- Middle floor of an air-purifying robot. Datum: floor and vertical axis, front −y; places as x/y, mm.
- Rests at z 161 on a steel bridge (M4 ±45/3, ±45/39; legs at x ±62) and two pillars (±110/68), inside the tower's shell, of inside radius 190.7. The skirt below, of inside radius 190.5, ends at z 160.6.
- Tower posts at z 180, M4 from below: ±110/−120, ±148/70. Load 70 N, plus a 100 N lean.
- Filter lift: ring of radius 110 turns 40° at z 180.5 round a screw at z 183.3; rear lever 16 wide. Its seat slides on 8.6 mm pins, ±140/8, up to z 199.5.
- On top: camera 0/−163 (holes 28 apart), loudspeaker 147/−65 (33 × 33), air sensor −158/−24 (62), circuit board 165/−9, door catch ±12/176.
- Below: computer 0/116 (90 × 56) at z 153; lidar tray ±96/−5, ±139/−5. The lidar's slot lies open under the deck's front; the fan also draws air from slot and base up through the deck.
- Two harness bundles, 19 mm thick, pass at ±156/34.
- 20,000 a year.

The tower's feet stand well outside the bridge, so the deck has to carry their load inward. Girders 16 mm tall and 2.4 mm thick run from each post to two lines at x ±58, beside the bridge's legs. The plate itself is only 3 mm.

Glass-filled nylon gives the stiffness, and moulding forms 23 screw bosses in one shot. Hollow bosses hold the posts at z 180, with two small pegs at each so that a post cannot turn.

The filter ring slides on a circular wall of the same radius, 110 mm, which also stiffens the plate. Two studs stop its lever, and the seat's pins are bosses closed by a screw and washer.

The loudspeaker seals on a round collar over a pattern of holes. The camera sits in a shallow pod that hangs 7 mm under the front edge and opens forward. A lip under the rear edge fits inside the skirt.

The part in FreeCAD (millimetres):

```python
"""Deck."""

import math
import FreeCAD as App
import Part
from FreeCAD import Vector

SHELL_Z = 161
WALL = 3
THIN = 2.5
RIB = 1.8
DRAFT = 1
FINE_DRAFT = 0.6
ROOT, SEAT_ROOT, ROOT_SINK = 1, 0.6, 0.01  # radii at the roots of ribs and bosses, and in corners that another piece lies in; walls meet in half their thickness
SLOT_BACK_Y = -16
POD_W, POD_L, POD_H, POD_Y, POD_SLOPE, POD_BLEND = 66, 46, 7, -160, 30, 6
LOW_WINDOW = [(16, -2), (4.5, 11), (4.5, 15, 2), (-4.5, 15, 2), (-4.5, 11), (-16, -2)]
SMALL, MEDIUM, LARGE = 2.2, 2.9, 4.2
PILOT, CLEAR, BOSS = {SMALL: 1.75, MEDIUM: 2.3, LARGE: 3.35}, {SMALL: 2.6, MEDIUM: 3.3, LARGE: 4.7}, {SMALL: 5, MEDIUM: 6.2, LARGE: 8.6}
M4_CLEAR = 4.5
DECK_Z = SHELL_Z + WALL
DECK_R = 190
BRIDGE_Y = 21
COMPUTER_Y = 116
COMPUTER_Z = 153
COMPUTER_HOLES = (90, 56)
CAMERA_PITCH = 28
SPEAKER_PITCH, SPEAKER_Z, AIR_PITCH, STRIKE_Y = 33, 171.5, 62, 182.5
COLLAR_R = (18.2, 20.6)
SPEAKER_GASKET_FITTED = 1.05
CARD_H = 1.2
JUNCTION_X = 165
JUNCTION_Y = -9
JUNCTION_STAND = 8
MAGNETIC_CATCH_W = 13  # depth of the catch, poles included
MAGNETIC_CATCH_HX = 24  # screw slots, apart
MAGNETIC_CATCH_PROUD = 0.8  # how far the poles stand out of the housing
POST_TAB_W = 16
POST_HOLE_Y = 10
POST_Z = 180
FRONT_POST = (110, -130)
REAR_POST = (148, 80)
PILLAR_X, PILLAR_Y, GIRDER_SIDE = 110, 68, (124, 73)
DECK_RIBS, DECK_RIB_H, DECK_VENTS = (16, 32, 52, 130, 148, 168), 10, (20, 22.7, 25.4, 28.1)
GIRDER_T, GIRDER_X, GIRDERS_Y, GIRDER_END_Y = 2.4, 58, (-4, 47), 93  # the deck's tall ribs, which carry the posts to the bridge's legs
GASKET_OD = 228
GASKET_ID = 212
CAM_R = (GASKET_OD + GASKET_ID) / 4
CAM_Z = POST_Z + 0.5
CAM_SWING = 40
LIFT = 6
CREST = 0.4
LEVER_W = 16
STOP_R = 124
SEAT_FOOT_H = LIFT + 1
SEAT_PIN_X = 140
SEAT_PIN_Y = 8
SEAT_Z = CAM_Z + THIN + LIFT + SEAT_FOOT_H + THIN
DOWN = App.Placement(Vector(0, 0, 0), App.Rotation(Vector(1, 0, 0), 180))
XZ = App.Placement(Vector(0, 0, 0), App.Rotation(Vector(1, 0, 0), 90))
YZ = App.Placement(Vector(0, 0, 0), App.Rotation(Vector(1, 1, 1), 120))
SIDES = (1, -1)
FAR = 500


def slope(degrees):
    return math.tan(math.radians(degrees))


def at(x, y, z, turn=0):
    return App.Placement(Vector(x, y, z), App.Rotation(Vector(0, 0, 1), turn))


def around(azimuth, r, z):
    return at(0, 0, 0, azimuth) * at(0, -r, z)


def pair(place, pitch):
    return [place * at(s * pitch / 2, 0, 0) for s in SIDES]


def four(place, pitch_x, pitch_y):
    return [place * at(s * pitch_x / 2, t * pitch_y / 2, 0) for t in SIDES for s in SIDES]


def put(shape, places):
    """A copy of the shape at each place."""
    return [shape.transformed(p.toMatrix()) for p in places]


PILLARS = pair(at(0, PILLAR_Y, SHELL_Z), 2 * PILLAR_X)
BRIDGE_TOPS = four(at(0, BRIDGE_Y, SHELL_Z), 90, 36)
TRAY_SCREWS = [p * DOWN for pitch in (192, 278) for p in pair(at(0, -5, SHELL_Z), pitch)]
COMPUTER = App.Placement(Vector(0, COMPUTER_Y, COMPUTER_Z), App.Rotation(Vector(0, 1, 0), 180))
LOW_CAMERA = at(0, POD_Y - 3, DECK_Z)
SPEAKER = around(66, 161, SPEAKER_Z)
AIR_SENSOR = at(-158, -24, DECK_Z + 8, 90)
CATCH = at(0, STRIKE_Y, DECK_Z, 180)
CATCH_SCREWS = pair(CATCH * at(0, (MAGNETIC_CATCH_W + MAGNETIC_CATCH_PROUD) / 2, 0), MAGNETIC_CATCH_HX)
HARNESS_HOLES = pair(at(0, 34, 0), 312)
HARNESS_D = 24
PEG_R = 2.5
PEG_Y = 15
PEG_H = 9
JUNCTION = at(JUNCTION_X, JUNCTION_Y, DECK_Z + JUNCTION_STAND)
JUNCTION_HOLES = [(-12 * s, 19.5 * s) for s in SIDES]
JUNCTION_SCREWS = [JUNCTION * at(x, y, 0) for x, y in JUNCTION_HOLES]
CAM_PIVOT = at(0, 0, CAM_Z + THIN + 0.3)
SEAT_PINS = pair(at(0, SEAT_PIN_Y, SEAT_Z + CREST + 0.6), 2 * SEAT_PIN_X)
POSTS = [at(s * x, y, POST_Z, turn) for (x, y), turn in ((FRONT_POST, 0), (REAR_POST, 180)) for s in SIDES]
POST_FEET = [p * at(0, POST_HOLE_Y, 0) for p in POSTS]


def outline(points):
    """A face through (x, y) or (x, y, corner radius)."""
    corners = []
    for a, b, c in zip([points[-1], *points], points, [*points[1:], points[0]]):
        here = Vector(b[0], b[1], 0)
        if len(b) < 3 or b[2] <= 0:
            corners.append([here])
            continue
        u = (Vector(a[0], a[1], 0) - here).normalize()
        v = (Vector(c[0], c[1], 0) - here).normalize()
        half = u.getAngle(v) / 2
        reach = b[2] / math.tan(half)
        corners.append([here + u * reach, here + (u + v).normalize() * (b[2] / math.sin(half) - b[2]), here + v * reach])
    edges = []
    for this, following in zip(corners, [*corners[1:], corners[0]]):
        if len(this) == 3:
            edges.append(Part.Arc(*this).toShape())
        if (this[-1] - following[0]).Length > 1e-6:
            edges.append(Part.LineSegment(this[-1], following[0]).toShape())
    return Part.Face(Part.Wire(edges))


def beside(points, by):
    """The same outline, moved to its left: inward if it runs anticlockwise."""
    moved = []
    for k, p in enumerate(points):
        here, last, following = [Vector(q[0], q[1], 0) for q in (p, points[k - 1], points[(k + 1) % len(points)])]
        u = (here - last).normalize()
        v = (following - here).normalize()
        q = here + Vector(-u.y - v.y, u.x + v.x, 0) * (by / (1 + u.dot(v)))
        moved.append((q.x, q.y, p[2] - math.copysign(1, u.cross(v).z) * by) if len(p) > 2 else (q.x, q.y))
    return moved


def profile(points):
    return outline(points).transformed(XZ.toMatrix())


def rectangle(w, h, r=0):
    return [(x * w / 2, y * h / 2, r) if r else (x * w / 2, y * h / 2) for x, y in ((-1, -1), (1, -1), (1, 1), (-1, 1))]


def turned(points):
    return profile(points).revolve(Vector(0, 0, 0), Vector(0, 0, 1), 360)


def drafted(points, height, angle=DRAFT):
    """A prism on an anticlockwise outline that narrows away from z = 0."""
    top = outline(beside(points, abs(height) * slope(angle))).translated(Vector(0, 0, height))
    return Part.makeLoft([outline(points).OuterWire, top.OuterWire], True, True)


def flank(top, foot, side, radius=ROOT):
    """One side of a wall's section, from its top down into the face that it stands on, with a radius at the root toward that side."""
    (x, z), into = foot, math.copysign(ROOT_SINK, foot[1] - top[1])
    toe = x + side * (radius + 0.05)
    return [top, (x, z + into, radius), (toe, z + into), (toe, z + 30 * into)]


def standing(a, b, z, top, lean, radius=ROOT):
    """The section of a wall from a to b that stands on the face at z; each side leans in by so much."""
    return flank((a + lean, top), (a, z), -1, radius)[::-1] + flank((b - lean, top), (b, z), 1, radius)


def stud(line):
    """Turned from a line that is closed along the axis."""
    return turned([(0, line[0][1]), *line, (0, line[-1][1])])


def rooted_rib(length, height, t=RIB):
    section = outline(standing(-t / 2, t / 2, 0, height, abs(height) * slope(FINE_DRAFT), t / 2))
    section = section.transformed(YZ.toMatrix()).translated(Vector(-length / 2, 0, 0))
    return section.extrude(Vector(length, 0, 0))


def girder(a, b):
    """One of the deck's tall ribs, from a to b in plan."""
    dx, dy = b[0] - a[0], b[1] - a[1]
    place = at((a[0] + b[0]) / 2, (a[1] + b[1]) / 2, DECK_Z, math.degrees(math.atan2(dy, dx)))
    return rooted_rib(math.hypot(dx, dy), POST_Z - DECK_Z, GIRDER_T).transformed(place.toMatrix())


def boss(screw, height, root=0):
    top, foot = (BOSS[screw] / 2, 0), (BOSS[screw] / 2 + height * slope(FINE_DRAFT), -height)
    return stud(flank(top, foot, 1, root) if root else [top, foot])


def pilot(screw, depth):
    r = PILOT[screw] / 2
    return turned([(0, 0), (r + 0.3, 0), (r, -0.3), (r - depth * slope(FINE_DRAFT), -depth), (0, -depth)])


def screw_bosses(piece, places, screw, height, depth=None, root=0):
    """Adds cored bosses to the piece."""
    piece = piece.fuse(put(boss(screw, height, root), places))
    return piece.cut(put(pilot(screw, depth or height + 1), places))


def holes(piece, places, d, reach=WALL + 1):
    """Cuts holes that run this far to both sides of each place."""
    return piece.cut(put(Part.makeCylinder(d / 2, 2 * reach, Vector(0, 0, -reach)), places))


def tie_pegs(piece, z):
    """Adds the pegs that the harness is tied to, beside its holes."""
    peg = Part.makeCone(PEG_R, PEG_R - PEG_H * slope(FINE_DRAFT), PEG_H)
    return piece.fuse(put(peg, [p * at(0, PEG_Y, z) for p in HARNESS_HOLES]))


def slab(y0, y1):
    return Part.makeBox(2 * FAR, y1 - y0, 2 * FAR, Vector(-FAR, y0, 0))


def pod(inset=0):
    """The pod under the slot's roof, or what lies this far inside it."""
    plan = beside(rectangle(POD_W, POD_L, 14), inset / math.cos(math.radians(POD_SLOPE)) - WALL * slope(POD_SLOPE))
    height = inset - POD_H - WALL
    body = drafted(plan, height, POD_SLOPE)
    body = body.makeFillet(POD_BLEND - inset, [e for e in body.Edges if abs(e.CenterOfMass.z - height) < 0.01])
    return body.translated(Vector(0, POD_Y, DECK_Z))


def slot(length, width, height):
    """A round-ended slot along y."""
    r, y = width / 2, (length - width) / 2
    edges = [
        Part.LineSegment(Vector(r, -y, 0), Vector(r, y, 0)),
        Part.Arc(Vector(r, y, 0), Vector(0, y + r, 0), Vector(-r, y, 0)),
        Part.LineSegment(Vector(-r, y, 0), Vector(-r, -y, 0)),
        Part.Arc(Vector(-r, -y, 0), Vector(0, -y - r, 0), Vector(r, -y, 0)),
    ]
    return Part.Face(Part.Wire([e.toShape() for e in edges])).extrude(Vector(0, 0, height))


upstand = [(DECK_R - 0.2, DECK_Z + 8), (DECK_R - 1.9, DECK_Z + 8), (DECK_R - 2.1, DECK_Z, WALL / 2)]
deck = turned([(0, SHELL_Z), (DECK_R, SHELL_Z), *upstand, (0, DECK_Z)])
outer, inner = DECK_R - 0.3, DECK_R - 0.3 - RIB
lip = flank((inner, SHELL_Z - THIN), (inner, SHELL_Z), -1)
deck = deck.fuse(turned([*lip, (outer, lip[-1][1]), (outer, SHELL_Z - THIN)]).common(slab(SLOT_BACK_Y, FAR)))  # lip inside the skirt's rear
# the upstand is open at the door's catch
deck = deck.cut(drafted(rectangle(44, 20), 9, -DRAFT).translated(Vector(0, DECK_R, DECK_Z)))
deck = deck.fuse(turned(standing(CAM_R - 1.2, CAM_R + 1.2, DECK_Z, CAM_Z, 0.2, WALL / 2)))  # the filter cam's track

(front_x, front_y, _), (rear_x, rear_y, _), (side_x, side_y) = tuple(POST_FEET[0].Base), tuple(POST_FEET[2].Base), GIRDER_SIDE
for s in SIDES:
    post, leg = (s * front_x, front_y), [(s * GIRDER_X, y) for y in GIRDERS_Y]
    deck = deck.fuse([
        girder((s * GIRDER_X, front_y), (s * GIRDER_X, GIRDER_END_Y)),
        girder(post, leg[0]),
        girder(post, (s * side_x, side_y)),
        girder(leg[1], (s * rear_x, rear_y)),
    ])
deck = deck.fuse([girder((-x, y), (x, y)) for x, y in ((front_x, front_y), (side_x - 5, GIRDERS_Y[0]), (GIRDER_X, GIRDERS_Y[1]))])
start, end = CAM_R, DECK_R - 1
deck = deck.fuse(put(rooted_rib(end - start, DECK_RIB_H), [around(s * a, (start + end) / 2, DECK_Z) * at(0, 0, 0, 90) for a in DECK_RIBS for s in SIDES]))

deck = deck.fuse(put(stud(flank((12, 0, 1), (12.4, DECK_Z - POST_Z), 1, WALL / 2)), POST_FEET))
deck = deck.cut(put(turned([(0, -WALL), (9.5, -WALL, WALL / 2), (10, SHELL_Z - POST_Z), (0, SHELL_Z - POST_Z)]), POST_FEET))
# pegs that clock the post
deck = deck.fuse(put(Part.makeCylinder(1, 2.4), [p for foot in POST_FEET for p in pair(foot, POST_TAB_W + 2.4)]))
deck = holes(deck, POST_FEET + BRIDGE_TOPS, M4_CLEAR)
deck = holes(deck, PILLARS, CLEAR[LARGE])

deck = deck.fuse(pod())
deck = deck.cut(pod(2.2))
# the lower camera's window widens out through the pod's front
deck = deck.cut(drafted(LOW_WINDOW, -POD_H, -DRAFT).translated(Vector(0, POD_Y - POD_L / 2, SHELL_Z)))
deck = screw_bosses(deck, pair(LOW_CAMERA, CAMERA_PITCH), SMALL, POD_H + 1.2, POD_H + 1.2)

deck = deck.fuse(put(boss(MEDIUM, 11 - WALL, ROOT), [p * at(0, 0, -11) * DOWN for p in TRAY_SCREWS]))
deck = deck.cut(put(pilot(MEDIUM, 9.3), TRAY_SCREWS))
deck = screw_bosses(deck, four(COMPUTER, *COMPUTER_HOLES), MEDIUM, SHELL_Z - COMPUTER_Z, root=ROOT)
(inner, outer), low, top = COLLAR_R, DECK_Z - SPEAKER_Z, -CARD_H - SPEAKER_GASKET_FITTED
deck = deck.fuse(put(turned(standing(inner, outer, low, top, 0.1)), [SPEAKER]))  # the loudspeaker seals on this collar
deck = screw_bosses(deck, four(SPEAKER, SPEAKER_PITCH, SPEAKER_PITCH), MEDIUM, SPEAKER_Z - DECK_Z, 9.3, SEAT_ROOT)
deck = screw_bosses(deck, pair(AIR_SENSOR, AIR_PITCH), MEDIUM, 8, root=ROOT)
deck = screw_bosses(deck, JUNCTION_SCREWS, MEDIUM, JUNCTION_STAND, 9.3, ROOT)
for place in (CAM_PIVOT, *SEAT_PINS):
    deck = screw_bosses(deck, [place], LARGE, place.Base.z - DECK_Z, place.Base.z - DECK_Z - 1, WALL / 2)

beside_lever = math.degrees(math.asin((LEVER_W / 2 + PEG_R + 0.05) / STOP_R))
# stops for the cam's lever
stop = stud(flank((PEG_R - 0.02, 0), (PEG_R + 0.2, DECK_Z - CAM_Z - THIN), 1))
deck = deck.fuse(put(stop, [around(180 + s * (CAM_SWING / 2 + beside_lever), STOP_R, CAM_Z + THIN) for s in SIDES]))
deck = deck.fuse(put(boss(MEDIUM, 10 - WALL, ROOT), [p * at(0, 0, -10) * DOWN for p in CATCH_SCREWS]))
deck = deck.cut(put(pilot(MEDIUM, 8.5), CATCH_SCREWS))

floor = at(0, 0, SHELL_Z - SPEAKER_Z) * SPEAKER
sound = [floor] + [floor * at(0, 0, 0, 360 * k / count) * at(r, 0, 0) for count, r in ((6, 6.5), (12, 13)) for k in range(count)]
openings = put(Part.makeCylinder(2, WALL), sound)
# air from the slot and from the base
openings += put(slot(36, 4, WALL), [around(s * a, 160, SHELL_Z) for a in DECK_VENTS + tuple(180 - a - 15 for a in DECK_VENTS) for s in SIDES])
openings += put(Part.makeCylinder(HARNESS_D / 2, WALL), [p * at(0, 0, SHELL_Z) for p in HARNESS_HOLES])
deck = deck.cut(openings)
deck = tie_pegs(deck, DECK_Z)

result = deck.removeSplitter()
Part.show(result)
```
